A rack of electronics slides into a dry hull tube of 190 mm bore. This is its middle rib. Datum: forward face and hull axis, y sideways, z up.

- Four M5 rods at radius 84.5 mm, 30° and 82° each side of the top; spacer tubes, 8 mm outside, clamp the rib from both sides.
- Trays 3 mm thick meet it fore and aft, undersides at z = 24, each with tabs 20 mm wide at y = ±50.
- Aft: a 16 mm square beam, centred at z = 6, with an M5 thread in its end; a compass on M3 screws at y = ±13, z = 72. A battery sled slides on the beam and stops against the rib's aft face, below z = 20, with up to 700 N.
- Forward, at z = −72: a gear motor with a boss 16 × 2 mm, a 6 mm shaft pointing aft, and M3 threads 11 mm above and below. The shaft's 14 mm coupling, on the aft side, may push forward with 700 N.

Cable bundles must pass above the trays, and air below. 30 a year.

The rib locates many things but carries little, except the coupling's push and the sled at its stop. I make it of aluminium 6061-T6. The coupling runs on an acetal washer, 15 mm across, 7 mm in the bore and 1 mm thick, set flush in the aft face. The washer is 1 mm wider than the coupling, which so stays off the metal even as the washer wears, and its recess clears the heads of the motor's screws. Over 115 mm² the coupling's 700 N give 6 MPa, and the motor's own bearing is spared.

A rib all of acetal would take threads, insulate and need no washer, but in bending it is too soft for that push, which acts 84 mm below the lowest rods. Over the section of 186 × 8 mm there, 700 N × 84 mm give 30 MPa, which acetal bears; but at 2.8 GPa the lower half would give way by some 7 mm and tilt the motor by 8°. Aluminium, also 8 mm thick, bends by 0.3 mm. The sled at its stop loads the rib alike, though never at the same time: the screw that the coupling turns draws it forward, also at z = −72. The edges of windows and rim are rounded by 1 mm, to spare the cables and the tube's bore. Aluminium adds 0.24 kg, for which I ask the vehicle's designer to take off five of its trim discs, 49 g each in water.

I mill it from 8 mm plate, turned over once for the aft face. That depth gives the compass's M3 screws full thread, sinks the beam's M5 head, and takes 3.5 mm of tab from each tray in shared slots. The diameter of 188 mm leaves 1 mm all round in the tube.

Two 26 mm windows above the trays pass the cables and keep 6 mm of rim. A 22 mm window lies between them, and two of 40 mm open the lower half. A recess 16.2 mm across and 2.5 mm deep centres the motor's boss. The rods pass through 5.5 mm holes, smaller than the spacers, which therefore bear on solid plate.

The model, in FreeCAD:

```python
"""Middle disc of the rack's three. X runs aft from its forward face."""

import FreeCAD as App
import Part
from FreeCAD import Vector
from math import cos, radians, sin

RING_BORE_R = 90
RIB_R = 79
SLED_MOTOR = dict(shaft=6, boss=16, boss_high=2, pcd=22)
RACK_DISC, RACK_R = 8, 94
SLED_WASHER = (15, 1)  # acetal, across and thick: the sled motor's coupling runs on it
EDGE_R = 1  # rounded edges of the middle disc, which is of aluminium 6061-T6
ROD_R, ROD_ANGLES = (RIB_R + RING_BORE_R) / 2, (30, -30, 82, -82)  # degrees from the top toward port
TRAY_Z = 24
TRAY = 3
TAB_Y, TAB = 50, (7, 20)
UPPER_WINDOW, LOWER_WINDOW = (59, 46, 26), (48, -36, 40)  # y, z, across
COMPASS_Z = 72
COMPASS_PITCH = 26
BEAM_Z = 6
SLED_SCREW_Z = -72
CLEAR = {3: 3.4, 5: 5.5}
AFT = Vector(1, 0, 0)


def bore(y, z, d, start=-1, end=RACK_DISC + 1):
    """A cylinder along X to cut with, right through the disc unless told otherwise."""
    return Part.makeCylinder(d / 2, end - start, Vector(start, y, z), AFT)


def countersink(y, z, m):
    """Seat for the head of an ISO 10642 screw in the forward face."""
    mouth, r = 2.24 * m / 2, CLEAR[m] / 2
    return Part.makeCone(mouth, r, mouth - r, Vector(0, y, z), AFT)


def tab_slot(y):
    z, a, r = TRAY_Z + TRAY / 2, TAB[1] / 2, (TRAY + 0.3) / 2
    p1, p2 = Vector(-1, y - a, z - r), Vector(-1, y + a, z - r)
    p3, p4 = Vector(-1, y + a, z + r), Vector(-1, y - a, z + r)
    outline = Part.Wire([
        Part.LineSegment(p1, p2).toShape(),
        Part.Arc(p2, Vector(-1, y + a + r, z), p3).toShape(),
        Part.LineSegment(p3, p4).toShape(),
        Part.Arc(p4, Vector(-1, y - a - r, z), p1).toShape(),
    ])
    return Part.Face(outline).extrude(AFT * (RACK_DISC + 2))


RODS = [(-ROD_R * sin(radians(a)), ROD_R * cos(radians(a))) for a in ROD_ANGLES]
SLED_MOTOR_SCREWS = [(0, SLED_SCREW_Z + side * SLED_MOTOR["pcd"] / 2) for side in (-1, 1)]
COMPASS_SCREWS = [(side * COMPASS_PITCH / 2, COMPASS_Z) for side in (-1, 1)]
pair = lambda y, z, d: [(-y, z, d), (y, z, d)]
DISC_WINDOWS = [*pair(*UPPER_WINDOW), *pair(*LOWER_WINDOW), (0, 45, 22)]  # y, z, across
DISC_RECESSES = [
    bore(0, SLED_SCREW_Z, SLED_MOTOR["boss"] + 0.2, end=SLED_MOTOR["boss_high"] + 0.5),
    bore(0, SLED_SCREW_Z, SLED_WASHER[0] + 0.2, start=RACK_DISC - SLED_WASHER[1]),
]
ROD_HOLES = [bore(y, z, CLEAR[5]) for y, z in RODS]
DISC_DRILLED = [
    *[bore(y, z, 3) for y, z in COMPASS_SCREWS],  # M3
    bore(0, BEAM_Z, CLEAR[5]),
    countersink(0, BEAM_Z, 5),
    *[bore(y, z, CLEAR[3]) for y, z in SLED_MOTOR_SCREWS],
    bore(0, SLED_SCREW_Z, SLED_MOTOR["shaft"] + 1),  # the coupling bears behind it and spares the motor's bearing
]

disc = Part.makeCylinder(RACK_R, RACK_DISC, Vector(0, 0, 0), AFT)
for y, z, d in DISC_WINDOWS:
    disc = disc.cut(bore(y, z, d))

# rim and windows, to spare the tube's bore and the cables
disc = disc.makeFillet(EDGE_R, [e for e in disc.Edges if isinstance(e.Curve, Part.Circle)])

for tool in [tab_slot(-TAB_Y), tab_slot(TAB_Y)] + DISC_RECESSES + ROD_HOLES + DISC_DRILLED:
    disc = disc.cut(tool)

result = disc
Part.show(result)
```
